At the bottom of a drone's spray tank one screw cap closes the outlet neck, holds the strainer in and carries the suction hose's fitting. Heights are from the neck's lip, positive away from the tank.

- Neck 59 mm over its thread, 53.4 mm under it, standing 19 mm out of the tank; right-hand, 5 mm pitch, two turns from height -4.6 toward the tank, crest 1.5 mm wide, 15° flanks; sizes scatter by about 1%.
- On the lip lie a gasket, 34 × 54.8 × 3 mm, and inside it the strainer's flange, 33 mm across and 2.9 mm thick. Both are trapped by the cap.
- Hose elbow: G1/4 stud 7 mm long, sealing on a flat face at height 10.
- About 0.4 m of liquid stands over it, three times as heavy in a hard landing.
- Unscrewed by hand to clean the strainer.
- Always wet with pesticide or fertiliser; 3,000 a year.

The pressure is low: 0.4 m of liquid on the neck's area is about 11 N, and 33 N in a hard landing. A moulded polypropylene cap carries that easily and stands the chemicals.

Sealing matters more, since a leak here empties the tank. A narrow bead, 1.5 mm wide and 0.45 mm high, bites into the gasket at hand torque. The thread has 0.8 mm of radial play for the neck's scatter and 2 mm of overlap. It is turned after moulding, so at 3,000 a year the mould needs no unscrewing core.

A boss about 20 mm across rises to height 10 and is threaded G1/4 right through. That gives the stud its full 7 mm, with some 3 mm of plastic round it. The strainer's flange sits 0.1 mm below the gasket's top, so the cap traps it without holding the seal open. Eight outside ribs give a grip.

CAD program (build123d, mm):

```python
"""Outlet cap."""

import math
from build123d import *

Z = Vector(0, 0, 1)
CUT = Mode.SUBTRACT


def paired(half):
    """Points on the +x side, and then their mirror images in the order that closes an outline."""
    return [*half, *((-p[0], *p[1:]) for p in reversed(half))]


OUTLET_D = 59
NECK_PITCH = 5
NECK_THREAD = 2.8
THREAD_TOP = -4.6
THREAD_FLANK = 15
THREAD_PLAY, GROOVE_FLOOR, GROOVE_TOP, CAP_RELIEF = 0.8, 2, THREAD_TOP + NECK_PITCH + 0.4, 1.5 * NECK_PITCH  # the play takes 1% of scatter in the necks
SKIRTS = (17.5, 22, 16.5)  # the last is how far this cap reaches over its neck; the others are for the tank's other caps
CAP_WALL = 2.6
CAP_LEDGE = 2
GASKET_T = 3
CAP_BEAD = (7, 1.5, 0.45)  # from the thread's crest, width, height: a hand can press this narrow bead into the gasket
PORT_D = 13.16
PORT_SEAT = 10


def outline(corners, plane=Plane.XY):
    """A sketch through corners (x, y) or (x, y, radius)."""
    if sum(a[0] * b[1] - a[1] * b[0] for a, b in zip(corners, [*corners[1:], corners[0]])) < 0:
        corners = corners[::-1]
    with BuildSketch(plane) as sketch:
        with BuildLine():
            Polyline(*[c[:2] for c in corners], close=True)
        make_face()
        for x, y, radius in (c for c in corners if len(c) > 2 and c[2]):
            fillet(sketch.vertices().sort_by_distance((x, y, 0))[0], radius)
    return sketch.sketch


def rod(d, at, way, length, mode=Mode.ADD):
    with Locations(Plane(at, z_dir=way)):
        Cylinder(d / 2, length, align=(Align.CENTER, Align.CENTER, Align.MIN), mode=mode)


def hole(d, at, way, depth):
    rod(d, at, way, depth, CUT)


def spun(profile, at=Location(), mode=Mode.ADD):
    """Revolves a profile of (radius, z) about z."""
    plane = Plane(at * Plane.XZ.location)
    revolve(outline(profile, plane), Axis(plane.origin, plane.y_dir), mode=mode)


def thread_turns(tip, width, top, turns):
    """Right-hand turns of a trapezoid whose narrow side lies outward, at the radius tip; the first ends at the height top."""
    low, depth = top - NECK_PITCH, NECK_THREAD + 0.6
    half = [(width / 2, 0), (width / 2 + depth * math.tan(math.radians(THREAD_FLANK)), depth)]
    section = outline([(tip - inward, low + up) for up, inward in paired(half)], Plane.XZ)
    turn = sweep(section, Edge.make_helix(NECK_PITCH, NECK_PITCH, tip, center=(0, 0, low)), is_frenet=True, mode=Mode.PRIVATE)
    return [Pos(0, 0, -k * NECK_PITCH) * turn for k in range(turns)]


def cap_shell(d, skirt, wall=CAP_WALL):
    """The blank of a screw cap over a neck of diameter d, whose lip is z = 0."""
    bore, r, top, (inside, wide, high) = d / 2 + THREAD_PLAY - NECK_THREAD, d / 2 + wall, GASKET_T + CAP_WALL, CAP_BEAD
    bead = [(d / 2 - inside - x, GASKET_T - z) for x, z in paired([(wide / 2 + high, 0), (wide / 2, high)])]
    spun([(0, GASKET_T), *bead, (bore - 0.15, GASKET_T), (bore + 0.1, 2 - skirt), (bore + NECK_THREAD + 0.1, -skirt), (r + 0.7, -skirt), (r + 0.3, top, 2), (0, top)])
    return top


def cap_thread(d, skirt):
    """A chamfered relief under the gasket's seat, and a groove whose lower flank bears on the neck's thread."""
    floor, top, low, run_out = d / 2 + THREAD_PLAY, GASKET_T - CAP_LEDGE, GASKET_T - CAP_RELIEF, NECK_THREAD + 1
    spun([(0, top), (floor, top), (floor, low), (floor - run_out, low - run_out), (0, low - run_out)], mode=CUT)
    for turn in thread_turns(floor - 0.02, GROOVE_FLOOR, GROOVE_TOP, math.ceil((skirt + 3) / NECK_PITCH)):
        add(turn, mode=CUT)


def grip_ribs(count, inner, outer, width, low, top):
    lean = (top - low) * math.tan(math.radians(1))
    ends = [outline([(inner + t, t - width / 2), (outer - t, t - width / 2, 1), (outer - t, width / 2 - t, 1), (inner + t, width / 2 - t)], Plane.XY.offset(z)) for z, t in ((low, 0), (top, lean))]
    rib = loft(ends, mode=Mode.PRIVATE)
    with PolarLocations(0, count, 180 / count):
        add(rib)


machined = True

with BuildPart() as cap:
    top = cap_shell(OUTLET_D, SKIRTS[2])
    grip_ribs(8, 30.9, 34.8, 3.4, -SKIRTS[2], top - 0.5)
    spun([(0, top - 1), (10, top - 1), (9.7, PORT_SEAT), (0, PORT_SEAT)])
    spun([(0, 0), (5.7, 0), (5.5, PORT_SEAT - 2), (0, PORT_SEAT - 2)], mode=CUT)
    if machined:
        hole(PORT_D, (0, 0, 0), Z, 20)
        cap_thread(OUTLET_D, SKIRTS[2])

result = cap.part
```
